Please design the upright plate that carries an outdoor robot's camera unit. Two stand crosswise, 105 mm apart; we need 200 a year.

Heights are from the road, widths from the centre line.

- At each side stands a wall of the welded aluminium frame, inner face at 185 mm, 5 mm thick, slotted from 293.9 to 314.1 mm high.
- On top: a seat plate 128 mm wide, underside at 576 mm.
- A cable bundle passes through, 200 mm wide at 325 to 345 mm high, narrowing to 140 mm at 405 mm.
- A safety relay sits on the front plate: two M4 at ±41 mm, 458 mm high.
- A brace 140 mm wide meets the rear plate, 468 mm high.

Load on the pair: 12.5 kg, centred 245 mm above the top edge and up to 90 mm off the middle; 3 g jolts, 0.34 g braking across the plates.

At 3 g the unit weighs 368 N, and 90 mm off the middle it puts 184 + 368 × 90/105 = 499 N on one plate.

I cut it by laser from 5 mm 5052-H32, which welds well and gives the relay's M4 screws 5 mm of thread. A tab 20 mm high at each side goes through the wall's slot, so the plate places itself before welding.

The outline tapers from 370 mm wide at the walls, past the brace, to 116 mm under the seat, leaving 6 mm at each end for the weld. A trapezoid window, 280 mm wide at 322 mm and 150 mm at 415 mm, lets the bundle through. Two sloping legs about 35 mm wide remain. At 250 N each they see about 2 N/mm², and braking adds about 10.

Both plates get the relay's holes, so there is only one part to cut. It is powder coated with the welded frame.

CAD program (build123d, mm):

```python
"""Pedestal web, drawn lying flat: x is the width from the centre line, y the height above the road."""

from build123d import *

ADD = Mode.ADD
CUT = Mode.SUBTRACT
SIDES = (1, -1)


def oblong(u0, u1, v0, v1, radius=0):
    return [(u0, v0, radius), (u1, v0, radius), (u1, v1, radius), (u0, v1, radius)]


def both_halves(half):
    """A symmetric outline from the corners of its right half."""
    return half + [(-u, *rest) for u, *rest in half[::-1] if u]


WALL = 4
MOULDED_WALL = WALL + 0.05  # of the robot's plastic shell, which comes out of its mould a little thicker
PAN_X = 60
COLLAR_Z = 592
SEAT_RIM = 4  # the seat plate's rim, which stands up round the camera unit's foot and carries the shell
BASE_SEAT_Z = COLLAR_Z - MOULDED_WALL - SEAT_RIM
FRAME_HALF = 190
PLATE = 5
SEAT_PLATE = 8
INNER_HALF = FRAME_HALF - PLATE
WEB_TAB = (294, 314)
PEDESTAL_X = (PAN_X - 55, PAN_X + 50)
PEDESTAL_HALF = 58
SAFETY, SAFETY_FACE = (70, 76, 30, 16), Plane((PEDESTAL_X[0], 0, 458), x_dir=(0, 1, 0), z_dir=(-1, 0, 0))
EAR = 12


def at_z(z):
    return Plane.XY.offset(z)


def outline(corners, plane=Plane.XY):
    """A sketch through corners (u, v) or (u, v, radius)."""
    if sum(a[0] * b[1] - a[1] * b[0] for a, b in zip(corners, corners[1:] + corners)) < 0:
        corners = corners[::-1]
    with BuildSketch(plane) as sketch:
        Polygon(*[c[:2] for c in corners], align=None)
        for u, v, radius in (c for c in corners if len(c) > 2 and c[2]):
            fillet(sketch.vertices().sort_by_distance((u, v, 0))[0], radius)
    return sketch.sketch


def rounds(plane, points, d, length, mode=ADD):
    """Round bosses that stand on a plane; a negative length goes behind it."""
    with BuildSketch(plane) as sketch:
        with Locations(*points):
            Circle(d / 2)
    extrude(sketch.sketch, length, dir=plane.z_dir, mode=mode)


def holes(plane, points, d, depth):
    rounds(plane, points, d, depth, CUT)


def block(x0, x1, y0, y1, z0, z1, radius=0, mode=ADD):
    extrude(outline(oblong(x0, x1, y0, y1, radius), at_z(z0)), z1 - z0, mode=mode)


def ears(size, centre=(0, 0)):
    """The two screw holes of a boxed unit."""
    return [(centre[0] + s * (size[0] + EAR) / 2, centre[1]) for s in SIDES]


with BuildPart() as web:
    extrude(outline(both_halves([(INNER_HALF, 288), (INNER_HALF, 320, 10), (PEDESTAL_HALF, 500, 40), (PEDESTAL_HALF, BASE_SEAT_Z - SEAT_PLATE)])), PLATE)
    extrude(outline(both_halves([(140, 322, 12), (75, 415, 16)])), PLATE, mode=CUT)
    block(-FRAME_HALF, FRAME_HALF, *WEB_TAB, 0, PLATE)
    holes(Plane.XY, ears(SAFETY, (0, SAFETY_FACE.origin.Z)), 4, PLATE)  # used in the web at the drive end only

result = web.part
```
